Inside a hollow motor shaft that spins at up to 6,060 rpm in a Ø11 mm bore, eight thin wires must pass untouched, and an encoder ring at the far end must follow the slow output. This part does both. From its stop face in the output flange, the flange offers an M9 x 0.5 thread up to 4 mm and a Ø10 pilot bore up to 7.7 mm. A ball bearing of 10 mm bore lies at 69.6 to 73.6 mm, and the encoder ring, also 10 mm in bore, has its 0.8 mm steel plate at 74.0 to 74.8 mm. The ring's magnet face is at 75.5 mm, with a reader 0.4 mm above it; spanner holes start 6 mm from the axis. Over two tubes in three, a Ø11.5 rubber grommet hangs down to 75.8 mm. The twisting bundle needs 6 mm clear; some take a Ø7.2 rubber bush instead. It must come out from the reader's end; 9,000 a year.

A hollow screw meets all of this in one turned piece. It is 75.5 mm long, in 6061-T6, because it carries only a small ring and bearing drag.

The shank is 0.01 mm under Ø10. It is centred by the flange's pilot at one end and the ball bearing at the other, and leaves 0.5 mm all round to the spinning shaft. The bore is Ø7, which grips the rubber bush and leaves a wall of 1.5 mm, or about 0.7 mm under the thread's root. A 1 mm radius at the top keeps the edge off the twisting wires.

The head is Ø11.6 and 0.7 mm high. The encoder ring is seated under it, and the head ends level with the magnets, so it stays clear of the reader, and 0.3 mm under the grommet. It also stops short of the ring's spanner holes. The M9 thread is smaller than the shank, so the tube goes in and comes out through the bearing.

The model, in CadQuery:

```python
"""Small wire tube. z runs up toward the encoder ring from the side port's centre line; the stop face lies at z = -47.65."""

import cadquery as cq

PILOT_PLAY = 0.005
LEAD_IN = 0.4
TUBE_PITCH, TUBE_CHAMFER, TUBE_RUN_OUT = 0.5, 0.3, 0.8  # fine thread of the wire tube
TAP_LEAD = 0.6  # the chamfer on the tube's thread starts so far short of where the flange's tap ends
JOINT_GAP = 1
NOSE_L = 3.5
NOSE_GAP = 0.2
SEAL_W = 3
WIRE_TUBE_WALL, WIRE_TUBE_THREAD = 1.5, 4
PLATE_LIP = 1
DECK_LIP = 1.5
PRELOAD_H = 1.2
RING_LIFT, RING_PLATE_T, RING_MAGNET_T = 13.2, 0.8, 0.7  # 0.4 under its magnetic reader
BUSH_L = 3.5

# Heights are measured along the axis from the side port's centre line.
out = 40.35  # down to the housing's output face
neck = 7  # length of a connection, and width of its flat ring
roller_w = 9
brim_t = 2
screw = 2.5
stator_l = 21
shaft_d = 15
bearing_w = 5

socket_depth = neck + 0.5
nose_depth = socket_depth + NOSE_L
spigot_l = nose_depth - NOSE_GAP
shaft_r = shaft_d / 2
tube_r = shaft_r - 2.5
tube_thread_r = tube_r - 0.5
passage_r = tube_r - WIRE_TUBE_WALL
mate = -out - JOINT_GAP
gear_face = -out + SEAL_W + screw + 1
tube_end = mate - spigot_l + BUSH_L + 1
web = gear_face + roller_w + brim_t
front_bearing = web + PLATE_LIP
stator_low = front_bearing + bearing_w + 0.5
stator_top = stator_low + stator_l
rear_bearing = stator_top + 0.8
deck = rear_bearing + bearing_w + PRELOAD_H + DECK_LIP


def wire_tube_profile():
    """A hollow screw with the output's encoder ring under its head. It goes in from the cap's end through its bearing in the
    encoder hub, is centred by the output flange's pilot, and stops on the lip there; it unscrews for service."""
    start, end = tube_end + TUBE_RUN_OUT + TAP_LEAD, tube_end + WIRE_TUBE_THREAD + TUBE_PITCH
    head = deck + RING_LIFT + RING_PLATE_T
    tip, shank, top = tube_thread_r - TUBE_CHAMFER, tube_r - PILOT_PLAY, head + RING_MAGNET_T
    rounding = 1
    return (
        cq.Workplane("XZ")
        .moveTo(passage_r, tube_end)
        .lineTo(tip, tube_end)
        .lineTo(tip, start)
        .lineTo(tube_thread_r, start + TUBE_CHAMFER)
        .lineTo(tube_thread_r, end + TUBE_RUN_OUT)
        .lineTo(shank, end + TUBE_RUN_OUT + LEAD_IN)
        .lineTo(shank, head)
        .lineTo(tube_r + 0.8, head)
        .lineTo(tube_r + 0.8, top)
        .lineTo(passage_r + rounding, top)
        .tangentArcPoint((passage_r, top - rounding), relative=False)
        .close()
    )


result = wire_tube_profile().revolve(360, (0, 0, 0), (0, 1, 0))
```
